Lower half of a drone propeller's hub. It is driven by the motor and carries two folding blades. Datum: the motor's shoulder, z = 0, on the rotor's axis. In mm.

- Motor key: 6 in diameter with flats 4.4 apart, 1.5 high. Above it a 3.6 stud rises to z 4.7. Peak torque is 28 mN·m.
- Blades: pivots 7.5 either side of the axis. Each root is 3.0 thick and 7.2 wide, with a 4.2 bore, and weighs 1.4 g with its centre of mass 35 from the axis. At 11.5 from its pivot the blade is 14.6 wide and pitched 16°, and its trailing edge hangs down to z 0.5.
- Top speed is 8,500 rpm.
- The blades swing freely, at least 100° each way, but must not swing right round.
- A top plate lies on the stud at z 4.7, held by an M2 screw into the stud. Over each pivot it has a recess, 4.1 wide and 0.4 deep, and a 2 mm screw.
- Four per craft, 200,000 a year. Outdoors, with grass strikes.

Spin sets the load. At 8,500 rpm each blade pulls with 0.0014 kg x 0.035 m x 890² = 39 N. Each blade turns on a 4 mm post moulded in one with the plate. Even if the post stood alone, 39 N at 1.6 mm above the plate would bend it to about 10 MPa, which glass-filled nylon carries easily. The posts also enter the top plate's recesses, so both ends are held.

The posts reach z 5.1 and bottom in those recesses. The screws therefore clamp post to plate and not the blades, which keep 0.2 mm of end play and stay free. A 1.6 mm pilot runs through each post.

The plate is 1.5 mm thick, the height of the motor's key, and its hole has the key's two flats with 0.1 mm of play. Torque goes through these flats and not through a screw.

Two 2.4 mm posts between the pivots stop the blades at 111° each way. The plate is 12 mm wide for the sake of a blade that swings back, as in a grass strike. With a 15.2 mm plate, its thin trailing edge would meet the rim at about 104°, 7° before the post. At 12 mm the edge passes outside the rim and the post takes the blow. The outline tapers toward the pivots. Everything draws one way, so the mould needs no slide.

The model, in FreeCAD:

```python
"""Hub. The lower hub plate: keyed on the motor's key, with a post for each blade and two stops between them."""

import FreeCAD as App
import Part
from FreeCAD import Vector
from math import radians, sqrt, tan

PIN_DRAFT = 0.6
PLAY = 0.1
HUB_T = 1.5
HUB_KEY = (6, 4.4)
HUB_SIZE = (23.4, 12)  # so narrow that the low trailing edge of a blade that swings back passes outside the rim
POST_D = 4
POST_SEAT = 0.4
STOP_POST = (4.6, 2.4)
BLADE_PIVOT = 7.5
BLADE_ROOT_T = 3


def slope(degrees):
    return tan(radians(degrees))


def symmetric(half):
    """An outline from its half on the plus side."""
    return [*half, *((-x, y) for x, y in reversed(half))]


def round_corners(plate, x, radius):
    """The plate with its upright edges at x and -x rounded."""
    edges = [e for e in plate.Edges
             if abs(abs(e.CenterOfMass.x) - x) < 1e-4 and abs(e.CenterOfMass.z - HUB_T / 2) < 1e-4]
    return plate.makeFillet(radius, edges)


def peg(x, y, start, end, d, draft=0):
    """A round feature of diameter d at start, which narrows by the draft toward end."""
    height = end - start
    base = Vector(x, y, start)
    if draft:
        return Part.makeCone(d / 2, d / 2 - height * slope(draft), height, base)
    return Part.makeCylinder(d / 2, height, base)


def both(feature):
    """A feature, with its mirror image across x = 0."""
    return [feature, feature.mirror(Vector(0, 0, 0), Vector(1, 0, 0))]


(length, width), top = HUB_SIZE, HUB_T + BLADE_ROOT_T + 2 * PLAY

corners = symmetric([(3.5, -width / 2), (length / 2, -3), (length / 2, 3), (3.5, width / 2)])
outline = Part.makePolygon([Vector(x, y, 0) for x, y in corners + corners[:1]])
hub = Part.Face(outline).extrude(Vector(0, 0, HUB_T))
hub = round_corners(hub, 3.5, 2)
hub = round_corners(hub, length / 2, 2.5)

posts = both(peg(BLADE_PIVOT, 0, HUB_T, top + POST_SEAT, POST_D, PIN_DRAFT))
stops = [peg(0, s * STOP_POST[0], HUB_T, top - 0.05, STOP_POST[1], PIN_DRAFT) for s in (1, -1)]
hub = hub.multiFuse(posts + stops).removeSplitter()

r = HUB_KEY[0] / 2 + 0.05
y = (HUB_KEY[1] + 0.1) / 2
x = sqrt(r ** 2 - y ** 2)
key = Part.Wire([
    Part.Arc(Vector(x, -y, 0), Vector(r, 0, 0), Vector(x, y, 0)).toShape(),
    Part.LineSegment(Vector(x, y, 0), Vector(-x, y, 0)).toShape(),
    Part.Arc(Vector(-x, y, 0), Vector(-r, 0, 0), Vector(-x, -y, 0)).toShape(),
    Part.LineSegment(Vector(-x, -y, 0), Vector(x, -y, 0)).toShape(),
])
hub = hub.cut(Part.Face(key).extrude(Vector(0, 0, HUB_T)))
for hole in both(peg(BLADE_PIVOT, 0, 0, top + 1, 1.6)):
    hub = hub.cut(hole)

result = hub.removeSplitter()
Part.show(result)
```
